Two M36 x 330 mm T-head bolts pull the wedge that holds a jaw crusher's fixed tooth plate, and this part goes between the outer face of the front wall and each bolt's nuts, to keep the bolt tight under pounding and bring the nuts out to where a spanner reaches them. Measured from that outer face, the wall is 75 mm thick with a 39 mm hole, the bolt's head bears 70 mm beyond the wall's far side, and two nuts, each 31 mm high and 55 mm across flats, must fit fully on the thread, which takes up the bolt's last 100 mm. Tightening to 600 N m loads it with about 600 / (0.2 × 0.036) = 83 kN; it stands outdoors in dust and rain, and 80 are used a year.

A short bolt loses its tension after very little settling, so the sleeve's length is what matters. Without it the bolt stretches over 70 + 75 = 145 mm. A 110 mm sleeve makes that 255 mm, so the same tension stretches the bolt about 1.75 times as far. Of the 330 mm bolt, 75 mm is left, enough for two nuts of 31 mm with 13 mm to spare. The 100 mm thread starts 25 mm inside the sleeve, so both nuts are fully on it.

The bore is 39 mm, as in the wall. The outside is 60 mm, so the nut's 55 mm flats rest fully on it. Both outer edges have a 1 mm chamfer, which leaves 1450 mm² at the end faces, and 83 kN presses the wall with 57 MPa. The nut bears only on a ring from the 39 mm bore out to about 51 mm, some 850 mm², which makes about 98 MPa at that end. C45 carries that easily, and so does the wall.

It is a plain tube with two square ends, so I turn it from a sawn slug in two chuckings and blacken it.

CAD program (build123d, mm):

```python
"""Wedge sleeve. It gives the bolt length to stretch, and brings its nuts out to the spanner."""

from build123d import *

EDGE_BREAK = 1
WEDGE_SLEEVE = (60, 110)
CLEAR = {8: 9, 12: 13.5, 16: 17.5, 20: 22, 24: 26, 30: 33, 36: 39, 48: 52}
CUT = Mode.SUBTRACT


def tube(bore, outside, length):
    with BuildPart() as ring:
        with BuildSketch():
            Circle(outside / 2)
            Circle(bore / 2, mode=CUT)
        extrude(amount=length)
    return ring.part


def rims(builder, d, z=None):
    """The circular edges of that diameter; with z, those that lie so far from z = 0, either way."""
    return [e for e in builder.edges().filter_by(GeomType.CIRCLE) if abs(e.radius - d / 2) < 0.001 and (z is None or abs(abs(e.arc_center.Z) - z) < 0.001)]


with BuildPart() as sleeve:
    add(tube(CLEAR[36], *WEDGE_SLEEVE))
    chamfer(rims(sleeve, WEDGE_SLEEVE[0]), EDGE_BREAK)

result = sleeve.part
```
